This body carries twelve sample tubes round the metal hub of a laboratory centrifuge at 15,000 rpm. Heights are from the top of the hub's flange.

- Tubes: Ø10.8, rims Ø13 x 1.2, 39 to 40.6 mm long overall. They hang by their rims, tips at 14,000 x g or more, each pulling up to 610 N.
- Hub: flange Ø39 x 4 mm below zero; cylinder Ø16.05 up to 10.5. Three Ø4 pins on a Ø32 circle stand 4 mm proud, and must drive and centre the body as it grows.
- Hub head: Ø28.5, rim at 18; its Ø26 recess has its ceiling at 20.3 and presses a 21.5 x 2.5 O-ring onto the body.
- Lid: Ø98 rim rests at 49.5, with a lip Ø92.2 x 2. Open caps need shelter below it.
- Stands on a bench with the hub clear.
- Within Ø150 and 350 g.
- Salty spills, 20 autoclave cycles at 118 °C.
- 1,000 a year.

The mass limit and the spills point to polypropylene: about 312 cm³ weighs 0.28 kg, against 0.87 kg in aluminium. Twelve slanted mould cores would cross and the thick ring would hold voids, so I turn it from rod and cut the bores on an indexing plate.

The bores are Ø11.1 at 45°, with their outermost point at 62 mm radius. They are 39.5 mm deep, because the longest tube reaches 39.4 mm below its rim. Spot faces of Ø13.5 carry the rims. The ring round the bores stays solid, with 5.9 mm outside their ends.

The hub bore is Ø16, a light press at rest. It opens at speed, so three radial slots, 3.95 mm wide and 5 mm long, hold the pins tight sideways and leave them free to slide. A boss with a 30° slope meets the O-ring and thickens the floor at the hub. The collar's Ø93 bore gives the lid's lip 0.4 mm a side. The skirt reaches 0.5 mm below the hub's flange.

The part in build123d (millimetres):

```python
"""Rotor body; z = 0 is the underside of the skirt, and the top of the hub's flange lies at z = 4.5."""

from math import radians, tan
from build123d import *

ROUND = 0.5
SKIRT_D, SKIRT_LOW, SKIRT_HIGH, SKIRT_EDGE_R = 136, 5, 11, 3
COLLAR_D, COLLAR_FOOT_D, COLLAR_BORE, COLLAR_TOP, COLLAR_EDGE_R, BLEND_R = 98, 100, 93, 54, 0.6, 10
FLOOR_Z, FLOOR_D, FLOOR_R, LEDGE_Z = 22, 55, 4, 37.5
PLACES, FIRST_PLACE, BORE_ANGLE, MOUTH_RADIUS, MOUTH_Z = 12, 102.5, 45, 32.5, 32
BORE_D, BORE_DEPTH, BORE_LEAD = 11.1, 39.5, 0.5
RIM_SEAT_D, BAND_RISE = 13.5, 0.2  # a spot face for the tube's rim, a little under the conical band
HOLLOW_D, HOLLOW_Z, HOLLOW_R, HUB_SEAT_D = 92, 4.5, 5, 16
BOSS_D, BOSS_TOP_D, BOSS_SLOPE = 26, 18, 30  # the floor swells under the hub head, where its hoop stress is highest
HUB_FOOT_Z = 0.5
HUB_PRESS = 0.05
PINS = 3
PIN_D = 4
PIN_CIRCLE = 32
SLOT_L, SLOT_DEPTH, SLOT_R = 5, 4.7, 1  # the pins stand tight in radial slots, so they drive and centre the body however far it grows


def slope(angle):
    return tan(radians(angle))


def section(corners):
    """A half section from its corners: (radius, z), or (radius, z, fillet)."""
    with BuildSketch(mode=Mode.PRIVATE) as sketch:
        Polygon(*[c[:2] for c in corners], align=None)
        for r, z, radius in (c for c in corners if len(c) == 3):
            fillet(sketch.vertices().sort_by_distance((r, z, 0))[0], radius)
    return sketch.sketch


MOUTHS = [Rot(0, 0, FIRST_PLACE + k * 360 / PLACES) * Pos(MOUTH_RADIUS, 0, MOUTH_Z) * Rot(0, -BORE_ANGLE, 0) for k in range(PLACES)]
BODY_RIM = [(SKIRT_D / 2 - SKIRT_LOW, 0, SKIRT_EDGE_R), (SKIRT_D / 2, SKIRT_LOW, SKIRT_EDGE_R)]
BODY_SKIRT = [(SKIRT_D / 2, SKIRT_HIGH, SKIRT_EDGE_R), (COLLAR_FOOT_D / 2, SKIRT_HIGH + (SKIRT_D - COLLAR_FOOT_D) / 2, BLEND_R),
              (COLLAR_D / 2, COLLAR_TOP, COLLAR_EDGE_R)]
BAND_SHIFT, BOSS_TOP = MOUTH_RADIUS - MOUTH_Z - BAND_RISE, FLOOR_Z + (BOSS_D - BOSS_TOP_D) / 2 * slope(BOSS_SLOPE)
BODY_BOWL = [(COLLAR_BORE / 2, COLLAR_TOP, COLLAR_EDGE_R), (COLLAR_BORE / 2, LEDGE_Z, ROUND), (LEDGE_Z + BAND_SHIFT, LEDGE_Z),
             (FLOOR_D / 2, FLOOR_D / 2 - BAND_SHIFT)]
BODY_FLOOR = [(FLOOR_D / 2, FLOOR_Z, FLOOR_R), (BOSS_D / 2, FLOOR_Z, FLOOR_R), (BOSS_TOP_D / 2, BOSS_TOP), (HUB_SEAT_D / 2, BOSS_TOP)]
BODY_HOLLOW = [(HUB_SEAT_D / 2, HOLLOW_Z + ROUND), (HUB_SEAT_D / 2 + ROUND, HOLLOW_Z),
               (HOLLOW_D / 2 - HOLLOW_Z, HOLLOW_Z, HOLLOW_R), (HOLLOW_D / 2, 0, SKIRT_EDGE_R)]
PIN_PLACES, SLOT_W = [Rot(0, 0, k * 360 / PINS) * Pos(PIN_CIRCLE / 2, 0, HUB_FOOT_Z) for k in range(PINS)], PIN_D - HUB_PRESS

with BuildPart(mode=Mode.PRIVATE) as bore:
    with BuildSketch(Plane.XZ):
        with BuildLine():
            wall = Polyline((0, -BORE_DEPTH), (0, 2 * BORE_LEAD), (RIM_SEAT_D / 2, 2 * BORE_LEAD), (RIM_SEAT_D / 2, 0),
                            (BORE_D / 2 + BORE_LEAD, 0), (BORE_D / 2, -BORE_LEAD), (BORE_D / 2, BORE_D / 2 - BORE_DEPTH))
            RadiusArc(wall @ 1, wall @ 0, BORE_D / 2)
        make_face()
    revolve(axis=Axis.Z)
with BuildPart(mode=Mode.PRIVATE) as slot:
    with BuildSketch():
        SlotOverall(SLOT_L, SLOT_W)
    extrude(amount=HOLLOW_Z + SLOT_DEPTH - HUB_FOOT_Z)
    fillet(slot.edges().group_by(Axis.Z)[-1], SLOT_R)
with BuildPart() as body:
    with BuildSketch(Plane.XZ):
        add(section([*BODY_RIM, *BODY_SKIRT, *BODY_BOWL, *BODY_FLOOR, *BODY_HOLLOW]))
    revolve(axis=Axis.Z)
    with Locations(*MOUTHS):
        add(bore.part, mode=Mode.SUBTRACT)
    with Locations(*PIN_PLACES):
        add(slot.part, mode=Mode.SUBTRACT)

result = body.part
```
